- One side of an 8 kg bench-top chiller's housing, with the air inlet, the hose and mains ports and half the finger pocket under the grip. 3,000 a year.
- Datum: x outward from the middle, y from the rear, z from the bench.
- Opposite shell: meets at x 0; tie screw along x at (y 19, z 177).
- Base: face x 81.5, M3 at z 14, y 45/143/246; rear M3 at x 26; earth screw, 12 across, comes out at y 23, z 14.
- Lugs at x 77.5, M3: cover (174, 317.5), bezel (287, 261) and (216, 317), kick panel (292.5, 100). Cover also from above at (66, 53, 329).
- Front strip: 30 wide, on the middle.
- Port panel: face x 77.5; 57 x 105 open round (41.5, 90.5). USB-B plug at (241, 304).
- Air: 125 x 246 round (148, 161); filter 127 x 248 x 4; fins start at x 64. Grille: 149 wide, z 34 to 297; six M3 screws along x, into inserts in this shell, at y 81 and 215 (z 59 and 281) and y 78 and 218 (z 171).
- Grip underside: z 331.
- Lifting: 165 N at the cover's lug. IP20.

This shell joins many neighbours and carries half the lifting load. At 3,000 a year a mould pays for putting the collars, pocket and screw bosses into one piece, so it is injection moulded in flame-retardant PC-ABS with 3 mm walls.

The mould opens sideways. Collars and bosses run that way too, with about 1 degree of draft. Only the rear foot hole and the cover's insert hole on the shoulder need slides.

The cover's lug pulls with 165 N on a 2.5 mm land under the screw head. Bearing is 165 / (3 x 2.5) = 22 MPa, under half the plastic's yield. Four foot screws pass the load to the base.

The air collar is about 125.5 x 246.5 mm inside, so the filter is squeezed at its edges. Four bars hold it nearly 10 mm off the fins. The port collar ends 0.3 mm short of the panel. The pocket's floor lies about 21 mm under the grip, which leaves room for fingers. The tie screw sits deep in a tube of 6.1 mm bore that lets its head and the driver through.

The model, in CadQuery:

```python
"""Port shell. It lies on the -x side, so the brief's x, outward from the middle, runs along -x here."""

import cadquery as cq
from math import radians, sqrt, tan

X, Y, Z = cq.Vector(1, 0, 0), cq.Vector(0, 1, 0), cq.Vector(0, 0, 1)
SIDES = (-1, 1)
WALL, GAP, SEAM, DRAFT = 3, 0.3, 0.5, 1
HALF_W, BOW_R, BOW_Z = 87.5, 1760, 186
BASE_Z, FOOT_X, FOOT_Z, FOOT_TOP = 4, 84.5, 22, 32
RIM_X, TOP_R, TOP_Y, TOP_Z = 86, 1150, 145, 334
REAR_FOOT_Y, REAR_BOW, REAR_FLARE = -2, [(3, FOOT_TOP), (1, 140), (9, 311)], (-4, 380)
FRONT = [(302, -20), (309.5, 106), (293.5, 130), (293.5, 241), (316.5, 283), (316.5, 380)]
REAR_CROWN, FRONT_CROWN = (0, 1.2, 3), (7.5, 0, 7.5)
NOTCH_Z, NOTCH_X, NOTCH_LEAN = 286.5, 46.5, 13.5
KICK_TOP, STRIP_X = 105, 15
PANEL = cq.Plane((0, 298, 262), -X, Y + Z)
BEZEL_CROWN = 8
BEZEL_R = 750
USB_V = 70
GRIP_Y = 158
POCKET_Z = 311
POCKET_Y = 198
LUG_X = 77.5
INSERT_D = 4
GRIP_LUG, KICK_LUG, BEZEL_LUGS = (174, 317.5), (292.5, 100), [(7, -8.5), (96.5, -19)]
SHOULDER_X, SHOULDER_Y, SHOULDER_Z = 66, 53, 329
TUBE = (19, 177)
FOOT_SCREW_Z, FOOT_SCREW_YS, REAR_SCREW_X, PIN_Y = 14, (45, 143, 246), 26, 23
PORT_Y, PORT_Z, PORT_W, PORT_H = 41.5, 90.5, 57, 105
GRILLE_W, GRILLE_T, GRILLE_Z, GRILLE_TOP, GRILLE_ARCH = 149, 2.9, 34, 292, 5
GRILLE_SCREWS = [(s * u, z) for u, z in ((67, 59), (70, 171), (67, 281)) for s in SIDES]
CORE = cq.Vector(-20, 148, 161)
AIR_W = 125
AIR_H = 246
COLLAR_X = 71
FILTER_BARS = (-88, -55, 55, 88)
BASE_REAR = 1.9
PANEL_X = -77.5


def block(x0, x1, y0, y1, z0, z1):
    return cq.Workplane("XY", origin=(x0, y0, z0)).box(x1 - x0, y1 - y0, z1 - z0, centered=False)


def rod(at, way, d, length, draft=0):
    """A pin, boss or hole that narrows along its way by the draft."""
    if draft:
        return cq.Solid.makeCone(d / 2, d / 2 - length * tan(radians(draft)), length, cq.Vector(at), way)
    return cq.Solid.makeCylinder(d / 2, length, cq.Vector(at), way)


def prism(plane, points, start, end):
    return cq.Workplane(plane).workplane(offset=start).polyline(points).close().extrude(end - start)


def pad(plane, w, h, r, length, draft=0):
    """A rounded rectangle that narrows from its plane by the draft."""
    less = length * tan(radians(draft))
    near = cq.Sketch().rect(w, h).vertices().fillet(r)
    far = cq.Sketch().rect(w - 2 * less, h - 2 * less).vertices().fillet(max(r - less, 0.5))
    return cq.Workplane(plane).placeSketch(near, far.moved(cq.Location((0, 0, length)))).loft(ruled=True)


def placed(work, plane):
    return cq.Workplane(obj=work.val().moved(cq.Location(plane)))


def side_x(z, depth=0):
    return HALF_W - BOW_R + sqrt((BOW_R - depth) ** 2 - (z - BOW_Z) ** 2)


def barrel(depth):
    """The bowed side with its foot."""
    knee = FOOT_TOP - depth / 6
    bow = [(side_x(z, depth), z) for z in (knee, BOW_Z, 370)]
    return (
        cq.Workplane("XZ", origin=(0, -30, 0))
        .moveTo(*bow[0])
        .threePointArc(bow[1], bow[2])
        .lineTo(0, 370)
        .lineTo(0, -10)
        .lineTo(FOOT_X - depth, -10)
        .lineTo(FOOT_X - depth, FOOT_Z - depth / 6)
        .close()
        .extrude(-370)
    )


def rear(depth):
    outline = (
        cq.Workplane("YZ")
        .moveTo(*REAR_BOW[0])
        .threePointArc(REAR_BOW[1], REAR_BOW[2])
        .lineTo(*REAR_FLARE)
        .lineTo(360, 380)
        .lineTo(360, -20)
        .lineTo(REAR_FOOT_Y, -20)
        .lineTo(REAR_FOOT_Y, FOOT_Z)
        .close()
        .val()
    )
    if depth:
        outline = outline.offset2D(-depth, "intersection")[0]
    return cq.Solid.makeLoft([outline.moved(cq.Location((x, y, 0))) for x, y in zip((-1, 45, 91), REAR_CROWN)])


def front(depth):
    points = [cq.Vector(0, y, z) for y, z in [*FRONT, (-50, 380), (-50, -20)]]
    outline = cq.Wire.makePolygon(points, close=True)
    if depth:
        outline = outline.offset2D(-depth, "intersection")[0]
    return cq.Solid.makeLoft([outline.moved(cq.Location((x, -y, 0))) for x, y in zip((-90, 0, 90), FRONT_CROWN)])


def arched(points):
    """A cross section, measured from the shells' rim, swept along the arch of the top."""
    return (
        cq.Workplane("XZ", origin=(0, TOP_Y, TOP_Z))
        .polyline(points)
        .close()
        .revolve(20, (0, -TOP_R), (1, -TOP_R))
        .rotate((0, TOP_Y, TOP_Z - TOP_R), (1, TOP_Y, TOP_Z - TOP_R), -10)
    )


def over_rim(lift):
    return arched([(-RIM_X - 25, lift - 3), (-55, lift + 3.7), (55, lift + 3.7), (RIM_X + 25, lift - 3), (RIM_X + 25, 70), (-RIM_X - 25, 70)])


def over_bezel(depth):
    """All above the bezel's crowned face, in the frame of the sloping panel."""
    arc = [(x, BEZEL_CROWN - BEZEL_R + sqrt((BEZEL_R - depth) ** 2 - x * x)) for x in (-125, 0, 125)]
    return (
        cq.Workplane("XZ", origin=(0, -60, 0))
        .moveTo(*arc[0])
        .threePointArc(arc[1], arc[2])
        .lineTo(125, 150)
        .lineTo(-125, 150)
        .close()
        .extrude(-240)
    )


def sole(reach):
    """All under a shell's drafted lower edge."""
    return prism("XZ", [(-1, -20), (reach, -20), (reach, BASE_Z + 0.8 - reach / 100), (-1, BASE_Z + 0.81)], -330, 30)


def notch():
    """Where the cover's trough comes through a shell's rear wall."""
    return prism("XZ", [(-1, NOTCH_Z - 0.5), (NOTCH_X, NOTCH_Z), (NOTCH_X + 80 * tan(radians(NOTCH_LEAN)), NOTCH_Z + 80), (-1, NOTCH_Z + 80)], -20, 30)


def skin(depth):
    """Half of the body, flared along the top and along the sloping panel."""
    flare = [(40, 10), (RIM_X + 2 - depth, 10), (RIM_X - 7 - depth, -35), (40, -35)]
    return (
        barrel(depth)
        .union(arched(flare))
        .union(placed(prism("XZ", [(-x, w) for x, w in flare], -135, 40), PANEL))
        .intersect(rear(depth))
        .intersect(front(depth))
    )


def grille_outline(grow):
    half, top = GRILLE_W / 2 + grow, GRILLE_TOP + grow
    return (
        cq.Workplane("YZ", origin=(60, CORE.y, 0))
        .moveTo(half, top)
        .threePointArc((0, top + GRILLE_ARCH), (-half, top))
        .lineTo(-half, GRILLE_Z - grow)
        .lineTo(half, GRILLE_Z - grow)
        .close()
        .extrude(35)
        .edges("|X")
        .fillet(3 + grow)
    )


def pocket_outline(x, t):
    y0, y1, z0, z1 = GRIP_Y - t / 2, POCKET_Y, POCKET_Z - 2, 330 + t / 2
    return (
        cq.Workplane("YZ", origin=(x, 0, 0))
        .moveTo(y0, z0 - t / 2)
        .lineTo(y1 - 10, z0 - t / 2)
        .tangentArcPoint((y1 + t / 2, z0 + 10), relative=False)
        .lineTo(y1 + t / 2, z1)
        .lineTo(y1 - t / 2, z1)
        .lineTo(y1 - t / 2, z0 + 10)
        .tangentArcPoint((y1 - 10, z0 + t / 2), relative=False)
        .lineTo(y0, z0 + t / 2)
        .close()
        .val()
    )


def countersink(d):
    points = [(0, 1), (d, 1), (d, 0), (d / 2 + 0.3, 0.3 - d / 2), (d / 2 + 0.3, -WALL - 0.5), (0, -WALL - 0.5)]
    return cq.Workplane("XZ").polyline(points).close().revolve(360, (0, 0), (0, 1))


SHELL_SCREWS = [GRIP_LUG, KICK_LUG, *[PANEL.toWorldCoords((0, v, w)).toTuple()[1:] for v, w in BEZEL_LUGS]]


def shell():
    """What both shells share, drawn on the +x side."""
    ledge = (
        grille_outline(WALL)
        .cut(barrel(2 * WALL - 0.5))
        .union(pad(cq.Plane((COLLAR_X, CORE.y, CORE.z), Y, X), AIR_W + 4.4, AIR_H + 4.4, 4.2, 17, -DRAFT))  # air collar
    )
    for u, z in GRILLE_SCREWS:
        ledge = ledge.union(rod((side_x(z) - 9, CORE.y + u, z), X, 8, 9.5, -DRAFT))

    # finger pocket under the grip
    pocket = cq.Solid.makeLoft([pocket_outline(x, t) for x, t in ((GAP, 1.6), (90, 3.3))], True)
    inside = cq.Workplane(obj=pocket).union(ledge)
    for y, z in SHELL_SCREWS:
        inside = inside.union(rod((LUG_X, y, z), X, 9.6, 12, -DRAFT))
    inside = inside.union(rod((0, *TUBE), X, 9.6, 90, -0.55))
    inside = inside.union(pad(cq.Plane((SHOULDER_X - 5, SHOULDER_Y, SHOULDER_Z - 2.05), Y, X), 12, 3.9, 1, 28, -0.55))
    for z in (150, 220):  # ribs that back the front strip
        inside = inside.union(pad(cq.Plane((STRIP_X + 1, 287, z), Y, X), 16, 1.3, 0.6, 74, -0.55))
    inside = inside.cut(prism("XY", [(0, 287.8), (STRIP_X + 7, 288), (STRIP_X + 7, 300), (0, 300)], 140, 230))
    inside = inside.intersect(skin(WALL / 2))

    kick_room = prism("XZ", [(-1, 0), (95, 0), (95, KICK_TOP + 0.95), (-1, KICK_TOP + 0.05)], -320, -285).cut(front(WALL + 0.8))
    recess = grille_outline(GAP).cut(barrel(GRILLE_T))

    p = (
        skin(0)
        .cut(skin(WALL))
        .cut(block(-1, SEAM, -10, 14, -20, 380).cut(rear(WALL / 2)))
        .union(inside)
        .cut(sole(95))
        .cut(over_rim(0))
        .cut(placed(over_bezel(WALL + GAP), PANEL))
        .cut(notch())
        .cut(block(-1, STRIP_X + GAP, 270, 330, 0, 300))
        .cut(kick_room)
        .cut(recess)
        .cut(pad(cq.Plane((COLLAR_X - 2, CORE.y, CORE.z), Y, X), AIR_W + 0.4, AIR_H + 0.4, 2.2, 20, -DRAFT))
    )
    for u, z in GRILLE_SCREWS:
        p = p.cut(rod((side_x(z) - 9.5, CORE.y + u, z), X, INSERT_D, 9))
    for y, z in SHELL_SCREWS:
        p = p.cut(rod((LUG_X + 2.5, y, z), X, 6.4, 10, -DRAFT))
        p = p.cut(rod((LUG_X - 1, y, z), X, 3.4, 4))
    p = p.cut(rod((SHOULDER_X, SHOULDER_Y, SHOULDER_Z + 1), -Z, INSERT_D, 6))
    for y in FOOT_SCREW_YS:
        p = p.cut(placed(countersink(3), cq.Plane((FOOT_X, y, FOOT_SCREW_Z), Y, X)))
    return p.cut(placed(countersink(3), cq.Plane((REAR_SCREW_X, BASE_REAR - WALL, FOOT_SCREW_Z), X, -Y)))


port = cq.Plane((PANEL_X - GAP, PORT_Y, PORT_Z), Y, -X)
collar = pad(port, PORT_W + 3, PORT_H + 3, 4.5, 10, -DRAFT).intersect(barrel(WALL / 2).mirror("YZ"))

p = shell().mirror("YZ").union(collar)
for z in FILTER_BARS:  # they keep the filter off the fins
    p = p.union(pad(cq.Plane((-COLLAR_X, CORE.y, CORE.z + z), Y, -X), AIR_W + 2, 2.4, 0.6, 2.8, DRAFT))

result = (
    p.cut(pad(cq.Plane(port.origin + X, Y, -X), PORT_W, PORT_H, 3, 12, -DRAFT))
    .cut(placed(pad(cq.Plane((78, USB_V, -10.5), Y, X), 24, 15, 2, 10, -DRAFT), PANEL))
    .cut(rod((-2.5, *TUBE), -X, 6.1, 90, -0.55))
    .cut(rod((0, *TUBE), -X, 3.4, 3))
    .cut(rod((-80, PIN_Y, FOOT_SCREW_Z), -X, 13, 6, -DRAFT))
)
```
